Four wheels carry a 42 kg indoor machine, which makes 800 hubs a year. A tyre, 125 mm outside, 110 mm inside and 36 mm wide, is moulded round each hub and begins 6 mm out from the chassis plate. The axle is 15 mm with a 5 mm key standing 2 mm proud; a spacer ends 14 mm out from the plate and a clamping washer sits at 28 mm. Between plate and wheel there is a bearing flange of 55 mm diameter that stands out 8 mm with its screw heads. For a moment one wheel may carry all the weight, or all of the 8 N m drive torque.

The tyre has to start 6 mm from the plate, but the bearing flange reaches 8 mm. So the hub is dished: its rim passes over the flange, and the 14 mm web sits between spacer and washer. This also keeps the tyre close to the bearing, which shortens the axle's overhang.

At 800 a year the hub is turned from a slug of 6061 in two set-ups; a casting would need tooling and still be machined. The rim is 110 mm outside and 6 mm thick at its edges. Its inside tapers to 9 mm at the web, where the load goes over.

The web is as long as the seat allows because of the key. All the torque on one wheel presses 8 N m / 7.5 mm = 1070 N on about 9 x 2 mm of key flank, or 59 MPa, well within 6061. The keyway is broached through the bore.

The model, in build123d:

```python
"""Wheel hub."""

from functools import cache
from build123d import *

LEAD_IN = 0.5
WHEEL_W = 36
WHEEL_GAP = 6
RIM_D, DISH_D, DISH_TAPER, WEB = 110, 98, 3, (14, 28)
JOURNAL_D = 15
KEY_W = 5
KEY_ROOM = 2.3


def outline(plane, corners):
    """A polygon; a corner's third number is its radius."""
    with BuildSketch(plane) as sketch:
        Polygon(*(c[:2] for c in corners), align=None)
        for u, v, *radius in corners:
            if radius:
                fillet(sketch.vertices().sort_by_distance((u, v, 0))[0], *radius)
    return sketch.sketch


def slab(xs, ys, zs, mode=Mode.ADD):
    """A block between three pairs of limits."""
    with Locations(tuple(sum(r) / 2 for r in (xs, ys, zs))):
        Box(*(abs(r[1] - r[0]) for r in (xs, ys, zs)), mode=mode)


def turned(profile, mode=Mode.ADD):
    """A profile of radii and heights, revolved about z."""
    revolve(outline(Plane.XZ, profile), Axis.Z, mode=mode)


CUT = Mode.SUBTRACT


def hub_profile():
    bore, rim, dish, back, face = JOURNAL_D / 2, RIM_D / 2, DISH_D / 2, WHEEL_GAP, WHEEL_GAP + WHEEL_W
    return [(bore, WEB[0] + LEAD_IN), (bore + LEAD_IN, WEB[0]), (dish - DISH_TAPER, WEB[0]), (dish, back), (rim, back), (rim, face), (dish, face),
            (dish - DISH_TAPER, WEB[1]), (bore + LEAD_IN, WEB[1]), (bore, WEB[1] - LEAD_IN)]


@cache
def make_wheel_hub():
    with BuildPart() as part:
        turned(hub_profile())
        slab((0, JOURNAL_D / 2 + KEY_ROOM), (-KEY_W / 2, KEY_W / 2), WEB, CUT)
    return part.part


result = make_wheel_hub()
```
